We need the cross member that closes each end of a welding robot's rolling floor frame, 400 a year. It joins two 50 mm square side tubes whose centre lines are 970 mm apart, flush with them above, below and outside, with a 3 mm deck on top and 8 mm foot plates under it from 290 to 500 mm either side of its middle. The rolled unit weighs about 400 kg, half of which may bear on the middle of this member on a bad floor, and no open ends may collect grinding dust.

The neighbours fix a 50 mm height and a length of 1,020 mm over the outside. I use 50 × 50 × 3 square tube in S235, which welds readily to the side tubes.

The weight reaches this member through the side tubes, so I take the full 970 mm between their centre lines as the span, with free ends; the foot plates stiffen the ends but do not shorten it. Half the weight, 1,960 N, at its middle gives 475 N m. The section modulus is about 7.9 cm³, so the stress is about 60 MPa, low for this steel.

Both ends are sawn at 45°. The side tubes get the same cut, so each corner closes with no open tube end and no separate cap. The piece measures 970 mm on its centre line and 920 on the inside. It needs no holes: deck and foot plates are welded to it.

The part in CadQuery (millimetres):

```python
"""Trolley end."""

import math
import cadquery as cq

TUBE = (50, 50, 3, 5)
TROLLEY_WIDTH = 970

section = TUBE
length = TROLLEY_WIDTH
mitres = (45, 45)

width, height, wall, radius = section


def bar(a, b, radius):
    """A solid bar along x with rounded edges."""
    return (
        cq.Workplane("YZ")
        .rect(a, b)
        .extrude(length / 2 + width, both=True)
        .edges("|X")
        .fillet(radius)
    )


tube = bar(width, height, radius).cut(bar(width - 2 * wall, height - 2 * wall, radius - wall))

# The mitred ends, as a trapezoid seen along z
left, right = (width * math.tan(math.radians(mitre)) for mitre in mitres)
mitred = (
    cq.Workplane("XY")
    .polyline([
        (-length / 2 + left, -width),
        (length / 2 - right, -width),
        (length / 2 + right, width),
        (-length / 2 - left, width),
    ])
    .close()
    .extrude(height, both=True)
)

result = tube.intersect(mitred)
```
